Inside an LC fibre adapter, a ceramic split sleeve lines up two ferrules. It must float freely and never fall out. Design the piece that holds one end of it; a second one holds the other end, foot to foot at the optical plane, which is the datum.

- Split sleeve: 1.62 outside, 6.8 long, centred on the plane. It opens slightly when a 1.249 ferrule enters.
- Port floor: 0.9 thick, with a conical hole from 3.85 at the plane to 3.0 at its far side. The adapter's halves close on the plane.
- Plug nose: its bore is 3.1 and passes over this piece; the bottom of that bore comes to 4.7 from the plane.

Nothing loads it for long; a plug may knock it on entry. Humidity to 85%, V-0 plastic. There are 24 in a cassette, so 1.2 million a year.

Between the 1.62 sleeve and the 3.1 nose bore there is 0.74 mm a side for a wall and both clearances. The stub is 2.95 across and its room 1.72, which leaves a wall of about 0.6. PA6 V0 fills that in a multi-cavity mould. It grows a little in damp air, but the ferrules are aligned by the sleeve and not by this piece.

The room is 3.6 deep, so a pair gives the 6.8 sleeve 0.4 mm of end float. A lip with a 1.4 bore closes the end: a ferrule passes and the sleeve doesn't. The stub ends 4.2 from the plane, 0.5 short of the plug. Its lip is chamfered 0.2 inside and out to lead both in.

The foot is a cone, 3.8 to 2.95 over 0.9, so closing the adapter traps it without glue. A flat on the foot, 1.5 from the axis, takes the gate and keeps its scar off the seat.

The model, in FreeCAD:

```python
"""Sleeve holder. The stub of an LC port, IEC 61754-20. Two stand foot to foot, and the split sleeve floats between their lips"""

from math import radians, tan

import FreeCAD as App
import Part
from FreeCAD import Vector

DRAFT = 1
RIB_DRAFT = 0.5
PLAY, GAP, LEAD = 0.1, 0.2, 0.2  # the split sleeve's clearance on its diameter, its clearance past each end, lead-in
PORT_FLOOR = 0.9
STUB_D = 2.95
STUB_L = 4.2
FOOT_D = 3.8
FOOT_FLAT = 1.5
BORE_D, SPLIT_D, SPLIT_L = 1.4, 1.62, 6.8


def lean(length, angle=DRAFT):
    return length * tan(radians(angle))


def holder_foot(play=0):
    """The cone by which a sleeve holder is trapped in the floor of its port, or its seat there."""
    return Part.makeCone((FOOT_D + play) / 2, (STUB_D + play) / 2, PORT_FLOOR)


# keeps the gate's scar off the seat
flat = Part.makeBox(FOOT_D, 2 * FOOT_D, 2 * FOOT_D, Vector(FOOT_FLAT, -FOOT_D, -FOOT_D))

stub = Part.makeCone(STUB_D / 2, STUB_D / 2 - lean(STUB_L, RIB_DRAFT), STUB_L)

holder = holder_foot().cut(flat).fuse(stub).removeSplitter()
holder = holder.cut(Part.makeCylinder(BORE_D / 2, STUB_L))
top = max(holder.Faces, key=lambda face: face.CenterOfMass.z)
holder = holder.makeChamfer(LEAD, top.Edges)
holder = holder.cut(Part.makeCylinder((SPLIT_D + PLAY) / 2, SPLIT_L / 2 + GAP))

result = holder
Part.show(result)
```
